At each end of its stroke a small air piston, about 14 g, lands at up to 500 mm/s on a metal nose. It needs a soft stop on both tips.

From the piston's end face a neck of 3 mm diameter sticks out 2 mm, then a button of 4 mm diameter and 1.5 long with a chamfered tip. The stop is held on this neck, with no adhesive. The nose it meets is a flat ring from 5 to 9.3 mm in diameter, and the tube around it has a 10 mm bore.

Air for the return stroke comes through the nose's 5 mm hole, and has to move the piston off again at 0.16 MPa. Up to 55 N presses the stop in the end position, and 110 N for a moment while the piston's load is stopped. Its thickness sets the stroke. -10 to 60 °C, greased; 6,000 a year.

The stop has to stretch over a 4 mm button, then take repeated landings, so it is a moulded TPU ring. Its 3 mm hole fits the neck, and its 2 mm thickness fills the neck's length, so it cannot shift and alter the stroke.

The outside is 9 mm. That covers almost all of the nose's flat and leaves 0.5 mm to the tube for bulging and for air. The contact is about 39 mm², so 55 N gives 1.4 MPa and 110 N gives 2.8 MPa.

A plain face would seal on the nose. Air would then press only on the 5 mm hole, 19.6 mm² of the piston's 78.5, and at 0.16 MPa that is 3.1 N instead of 12.6. A groove 1.2 wide and 0.4 deep across the landing face lets the air out to the full piston at once.

The part in build123d (millimetres):

```python
"""Bumper."""

from build123d import *

BUMPER_OD, BUMPER_T, NECK_D = 9, 2, 3
VENT_W, VENT_L = 1.2, 0.4  # grooves that let air past the seated bumper


def flat_ring(outer, inner, thickness):
    with BuildPart() as ring:
        with BuildSketch():
            Circle(outer / 2)
            Circle(inner / 2, mode=Mode.SUBTRACT)
        extrude(amount=thickness)
    return ring.part


with BuildPart() as bumper:
    add(flat_ring(BUMPER_OD, NECK_D, BUMPER_T))
    with Locations((0, 0, BUMPER_T)):
        Box(2 * BUMPER_OD, VENT_W, 2 * VENT_L, mode=Mode.SUBTRACT)

result = bumper.part
```
